A drone's folding arm has an electrical plug inside its hinge, and something must keep that plug home under vibration and take the strain off its leads. Distances run from the socket's mouth toward the hinge's opening. The plug is 18 x 9 mm and reaches 16 mm. Behind it lies a rubber grommet, 18 x 9 x 3 mm, which should be squeezed by a fifth around two 3.4 mm leads at 4.4 mm either side of the centre and a 2.2 mm lead between them. The socket sits flush in a solid nylon disc, 25.3 mm across and 16 mm deep, whose face is free for fixing. The surrounding bore is 25.5 mm and ends at 30 mm, where the hinge opens; beyond that, stay within 10 mm of the axis. A mechanic has to pull the plug out by hand once the arm is folded. We need 600 a year, for outdoor use.

The plug sits too deep in the bore for fingers, so the part has to lock it, squeeze the grommet and act as a handle. I print it in PA12: it is tough in thin walls, and 600 small boxes with a tab do not need a mould.

The pocket is 18.4 x 9.4 mm and 18.4 mm deep. With 16 mm of plug, this leaves 2.4 mm for the 3 mm grommet, which is the squeeze asked for. Walls of 1.2 mm keep the box inside the bore. Ears 4 mm thick take two small tapping screws, 8 mm above and below the axis, where the box is narrow.

The leads leave by a slot through the 4.6 mm back, rounded by 1.2 mm at its outer edge so that folding does not cut them. A tab 7 mm wide reaches to 35 mm, 5 mm out of the bore, and has a 3 mm hole.

The pocket has 0.2 mm of play on every side and nothing that takes the plug along: round a loose plug, the hood would slide off alone and leave only the leads to pull by. I therefore have the plug glued into the pocket, flush with the hood's mouth and with the grommet squeezed: epoxy on roughened nylon over the plug's rear 12 mm, clear of the contacts, gives 54 x 12 = 648 mm², which holds about 320 N at a cautious 0.5 MPa. The squeezed rubber takes some 140 N of that, 140 mm² at about 1 MPa; the 180 N left is more than fingers pull on so small a tab. The leads are threaded and their contacts fitted first, and the hood is clamped on a spare socket until the epoxy is hard. A damaged contact then costs the plug and the hood together.

CAD program (OpenSCAD, mm):

```openscad
// Plug hood. z = 0 on the socket's mouth; its tab is uppermost, on -x.

$fn = 96;

LEAD_D = 3.4;
LEAD_Y = 4.4;
ARM_PLUG = [18, 9, 16];
ARM_PLUG_X = -23;
PLUG_END = ARM_PLUG_X + ARM_PLUG[2];
GROMMET_ROOM = 2.4;
HOOD_WALL = 1.2;
HOOD_BACK = 4.6;
HOOD_EAR = 4;
HOOD_SCREW = 8;
HOOD_TAB = [7, 1.8, 12];
HOOD_END = PLUG_END + GROMMET_ROOM + HOOD_BACK;
HOOD_SCREWS = [[-HOOD_SCREW, 0], [HOOD_SCREW, 0]];

wide = ARM_PLUG[0] + 0.4;
high = ARM_PLUG[1] + 0.4;
tab_w = HOOD_TAB[0];
tab_t = HOOD_TAB[1];
reach = HOOD_TAB[2];
long = HOOD_END - ARM_PLUG_X;
roof = high / 2 + HOOD_WALL;
corner_r = 2;
lip_r = 1.2;
eps = 0.01;

module rounded_rectangle(x, y, r) {
    offset(r = r) square([x - 2 * r, y - 2 * r], center = true);
}

module ears() {
    linear_extrude(HOOD_EAR) difference() {
        hull() for (p = HOOD_SCREWS) translate(p) circle(d = 5.4);
        for (p = HOOD_SCREWS) translate(p) circle(r = 1.2);
    }
}

module tab() {
    translate([-roof, 0, 0]) rotate([90, 0, 90]) linear_extrude(tab_t) difference() {
        translate([0, long + reach / 2 - HOOD_BACK / 2])
            rounded_rectangle(tab_w, reach + HOOD_BACK, corner_r);
        translate([0, long + reach - tab_w / 2]) circle(r = 1.5);
    }
}

// half the section of the leads' way out, with its rounded lip
module way_out_profile() {
    r = (LEAD_D + 1) / 2;
    steps = 24;
    polygon(concat(
        [[0, -eps], [r, -eps]],
        [for (i = [0 : steps]) let (a = 180 - 90 * i / steps)
            [r + lip_r + lip_r * cos(a), long - lip_r + lip_r * sin(a)]],
        [[r + lip_r, long + eps], [0, long + eps]]
    ));
}

module way_out() {
    for (y = [-LEAD_Y, LEAD_Y])
        translate([0, y, 0]) rotate_extrude() way_out_profile();
    rotate([90, 0, 0]) linear_extrude(2 * LEAD_Y, center = true) union() {
        way_out_profile();
        mirror([1, 0]) way_out_profile();
    }
}

difference() {
    union() {
        linear_extrude(long) rounded_rectangle(2 * roof, wide + 2 * HOOD_WALL, corner_r);
        ears();
        tab();
    }
    // the plug is glued in here, flush with the mouth
    translate([-high / 2, -wide / 2, -eps]) cube([high, wide, long - HOOD_BACK + eps]);
    way_out();
}
```
